Design the driving wheel of a 1:1 toothed-belt stage, 400 a year, that links a 200 W servo to a ball screw 75 mm away. The belt is HTD 5M, 250 mm long and 9 mm wide. Measured from the motor's flange face, it runs between 17 and 26 mm. The shaft is 14 mm thick with a 5 mm key, has a 17 mm shoulder at 4 mm, and ends at 30 mm with an M4 thread. A loose flange, bored 3.5 mm deep for the shaft's tip, is pulled on by a screw in that thread and guides the belt's outer edge. The motor's mounting plate fills the first 12 mm and has a 38 mm opening. Torque is 0.637 N m, 1.91 N m at peak, and reverses often. The space is dry and closed.

A 250 mm belt on 75 mm centres leaves 250 − 150 = 100 mm for the wheels, so each has 20 teeth. The toothed part is 11 mm wide for a 9 mm belt. A 36 mm rim, 1.5 mm thick, guards the motor side; the other end is left open so that the belt slides on before the loose flange closes it.

Frequent reversing would hammer a key that has play. I therefore make the wheel 23 mm long, from the shoulder to 3 mm short of the shaft's tip, and the end screw clamps it solid. The belt's track then follows from the lengths alone. The 5 mm keyway stays as a backup and leaves at least 3.5 mm of metal to the tooth grooves.

The 28 mm hub clears the plate's opening by 5 mm all round. Turned 6061 with milled grooves suits the light torque and adds little inertia.

CAD program (CadQuery, mm):

```python
"""Motor pulley. The screw in the shaft's end clamps it against the shaft's shoulder; the belt runs between its rim and the loose flange.
Origin: on the axis at the open end of the teeth, 27 mm from the motor's flange face; z points to the motor."""

import math
import cadquery as cq

LEAD_IN = 0.5
DRIVE_X = 62
SHAFT_D = 14
COLLAR_L = 4
TEETH = 20
BELT_PITCH = 5
PITCH_R = TEETH * BELT_PITCH / (2 * math.pi)
TIP_R, GROOVE_DEPTH, GROOVE_R, GROOVE_FLARE = PITCH_R - 0.57, 2.2, 1.6, 0.4  # HTD 5M grooves
TEETH_X = 35
TEETH_W = 11
RIM_D = 36
RIM_T = 1.5
MOTOR_PULLEY = dict(bore=SHAFT_D, hub=28, key=5, keyway=9.3, length=DRIVE_X - COLLAR_L - TEETH_X, rim=RIM_T)  # DIN 6885 keyway
GROOVE_MOUTH = [(TIP_R + 1, GROOVE_R + GROOVE_FLARE + 1), (TIP_R - GROOVE_FLARE, GROOVE_R)]


def turned(corners):
    """Revolves (radius, z) corners about z."""
    return cq.Workplane("XZ").polyline(corners).close().revolve(360, (0, 0, 0), (0, 1, 0))


def pulley_profile(hub, length, rim):
    """The outside, from the plain end to the hub's. The belt slides on over a chamfered end of the teeth."""
    teeth = [(TIP_R - LEAD_IN, 0), (TIP_R, LEAD_IN), (TIP_R, TEETH_W), (RIM_D / 2, TEETH_W), (RIM_D / 2, TEETH_W + rim)]
    return [*teeth, (hub / 2, TEETH_W + rim), (hub / 2, length - LEAD_IN), (hub / 2 - LEAD_IN, length)]


def pulley(bore, hub, key, keyway, length, rim):
    """The wheel's body, with its tooth grooves, bore and keyway."""
    r, floor = bore / 2, TIP_R - GROOVE_DEPTH + GROOVE_R
    body = turned([(r, LEAD_IN), (r + LEAD_IN, 0), *pulley_profile(hub, length, rim), (r + LEAD_IN, length), (r, length - LEAD_IN)])
    groove = (
        cq.Workplane("XY")
        .polyline([*GROOVE_MOUTH, (floor, GROOVE_R)])
        .threePointArc((floor - GROOVE_R, 0), (floor, -GROOVE_R))
        .polyline([(u, -v) for u, v in reversed(GROOVE_MOUTH)], includeCurrent=True)
        .close()
        .extrude(TEETH_W)
    )
    for i in range(TEETH):
        body = body.cut(groove.rotate((0, 0, 0), (0, 0, 1), i * 360 / TEETH))
    return body.cut(cq.Workplane("XY").box(keyway, key, length, centered=(False, True, False)))


result = pulley(**MOTOR_PULLEY)
```
